Hold a lithium polymer pack, 96 x 46 x 22 and 230 g, inside a robot that sometimes drives upside down.

Datum: the inner face of the 3 mm bottom plate, under the pack's centre; the pack's long side lies across the robot. The plate above is at 33.5, and leads run just under it. A foam comb stands 26.5 behind the centre, and sensor leads pass 60 to either side. Under the pack goes a 2 mm cushion. Two hook-and-loop straps, 12 wide and 1 thick, go round it, 28 either side of the centre.

A hard landing makes the pack push with about 70 N in any direction. The pack's leads leave from a long side, and it must be changed without tools beyond opening the lid. 20 a year.

Upside-down running means the straps hold the pack to the tray. The fences locate it and take its push sideways. Their weakest parts are the 10 mm runs on the long sides: two of them share the 70 N, about 6 mm above the floor, which bends them to 35 x 6 / (10 x 1.8² / 6) = 39 MPa even without help from the corners. PA12 bears about 45. It is printed in PA12, which also insulates.

The floor is 4 mm thick. Grooves across its underside, 13 wide and 1.3 deep, let the 1 mm straps pass without lifting the tray off the plate. The pocket is 96.4 x 46.4, 0.2 mm of play a side.

Fences 1.8 thick rise to 13 mm, about a third of the way up the pack on its cushion. They close both ends but run only 10 mm along the long sides, which leaves those open for straps, leads and fingers. Their inner top edges are chamfered to guide the pack in.

Four ears at the ends take M3 inserts for screws from below. They reach 57.5 mm from the centre, inside the sensor leads.

The model, in CadQuery:

```python
"""Battery tray."""

import math
import cadquery as cq

INSERT_D = 4
INSERT_BOSS_D = 8
INSERT_BOSS_H = 5.5
EAR_L = 16
PRINT_GAP = 0.2  # play a side on printed pieces
BATTERY_L = 96
BATTERY_W = 46
BATTERY_H = 22
TRAY_T, FENCE_T, FENCE_H, FENCE_L, CUSHION_T = 4, 1.8, 13, 10, 2
TRAY_SCREWS = [(x, y) for y in (-17, 17) for x in (-53.5, 53.5)]
STRAP_W = 12
STRAP_X = 28
STRAP_GROOVE = 1.3
UP = (True, True, False)


def insert_ears(places, z):
    """Ears below z, each with a hole for an insert and a long root toward the middle."""
    top = cq.Workplane("XY", origin=(0, 0, z))
    ears = (
        top.pushPoints([(x - math.copysign((EAR_L - INSERT_BOSS_D) / 2, x), y) for x, y in places])
        .slot2D(EAR_L, INSERT_BOSS_D)
        .extrude(-INSERT_BOSS_H)
    )
    holes = top.pushPoints(places).circle(INSERT_D / 2).extrude(-INSERT_BOSS_H)
    return ears.cut(holes)


def strap_loop(thickness, strap_width):
    """A band round battery and tray, centred on x = 0."""
    height = TRAY_T + CUSHION_T + BATTERY_H - STRAP_GROOVE
    middle = cq.Workplane("XY", origin=(0, 0, STRAP_GROOVE + height / 2))
    outside = (
        middle.box(strap_width, BATTERY_W + 2 * thickness, height + 2 * thickness)
        .edges("|X")
        .fillet(1 + thickness)
    )
    inside = middle.box(strap_width, BATTERY_W, height).edges("|X").fillet(1)
    return outside.cut(inside)


length, width = BATTERY_L + 2 * PRINT_GAP, BATTERY_W + 2 * PRINT_GAP
floor = cq.Workplane("XY", origin=(0, 0, TRAY_T))

tray = (
    cq.Workplane("XY")
    .box(length + 2 * FENCE_T, width + 2 * FENCE_T, FENCE_H, centered=UP)
    .edges("|Z")
    .fillet(FENCE_T)
    .union(insert_ears(TRAY_SCREWS, INSERT_BOSS_H))
    .cut(floor.box(length, width, FENCE_H, centered=UP))
)
# inner rim of the fence
tray = tray.edges(
    cq.selectors.BoxSelector(
        (-length / 2 - 0.1, -width / 2 - 0.1, FENCE_H - 0.1),
        (length / 2 + 0.1, width / 2 + 0.1, FENCE_H + 0.1),
    )
).chamfer(0.6)
tray = tray.cut(floor.box(length - 2 * FENCE_L, 2 * width, FENCE_H, centered=UP))  # open for straps and leads
for x in (-STRAP_X, STRAP_X):
    tray = tray.cut(strap_loop(3, STRAP_W + 1).translate((x, 0, 0)))

result = tray
```
